This is the bottom panel of a wall-type button box; 15 a year.

Measure x from the box's middle, to the right, and y back from its front edge. The folded shell is open below: 397 mm wide inside and 226.5 mm deep to its back wall, with 1.5 mm bend radii in the rear corners. A door with a foam gasket closes on the front edges of shell and floor together.

All outside cables come up through the floor in a bought entry plate. Its body is 182 x 124 mm; it needs an opening of 130 x 104 mm and two M6 bolts 158 mm apart, in line with the opening's middle. The cables end on a terminal block centred on x = 73 at the back wall, 170 mm up. Dripping water and dust must stay out.

The floor closes the shell and carries the cable entry, with little load on it. It is cut from 1.5 mm DC01 sheet, which welds easily to a thin shell and takes paint well.

The blank fills the shell, 397 x 226.5 mm, with 1.5 mm rounds in its rear corners to follow the bends. Its front edge is straight and flush with the shell, because the door's gasket seals on it.

The opening is centred on x = 95, y = 133, almost under the terminal block, so cables rise with little sideways run. The entry plate then covers x = 4 to 186, and its gasket keeps a flat margin of 12 mm to the side wall and over 30 mm to the back.

The 130 x 104 opening has 4 mm corners, and the two bolt holes are 6.6 mm. Everything is cut in one laser pass, without folds.

CAD program (OpenSCAD, mm):

```openscad
// Box floor.

$fn = 96;

SIDES = [-1, 1];  // left, right
BOX = [400, 228, 450];
BOX_T = 1.5;
BOX_ENTRY = [95, 133];
ENTRY = [130, 104];
ENTRY_BOLT = 79;

eps = 0.1;

module oblong(length, width, radius) {
    offset(r = radius)
        square([length - 2 * radius, width - 2 * radius], center = true);
}

// Holes and window for a cable entry plate.
module entry_cutout() {
    for (side = SIDES)
        translate([side * ENTRY_BOLT, 0])
            circle(d = 6.6);
    oblong(ENTRY[0], ENTRY[1], 4);
}

module box_end() {
    half = BOX[0] / 2 - BOX_T;
    depth = BOX[1] - BOX_T;
    hull() {
        translate([-half, 0])
            square([2 * half, depth - BOX_T]);
        for (side = SIDES)
            translate([side * (half - BOX_T), depth - BOX_T])
                circle(r = BOX_T);
    }
}

module box_floor() {
    difference() {
        linear_extrude(height = BOX_T, center = true)
            box_end();
        translate(BOX_ENTRY)
            linear_extrude(height = BOX_T + 2 * eps, center = true)
                entry_cutout();
    }
}

box_floor();
```
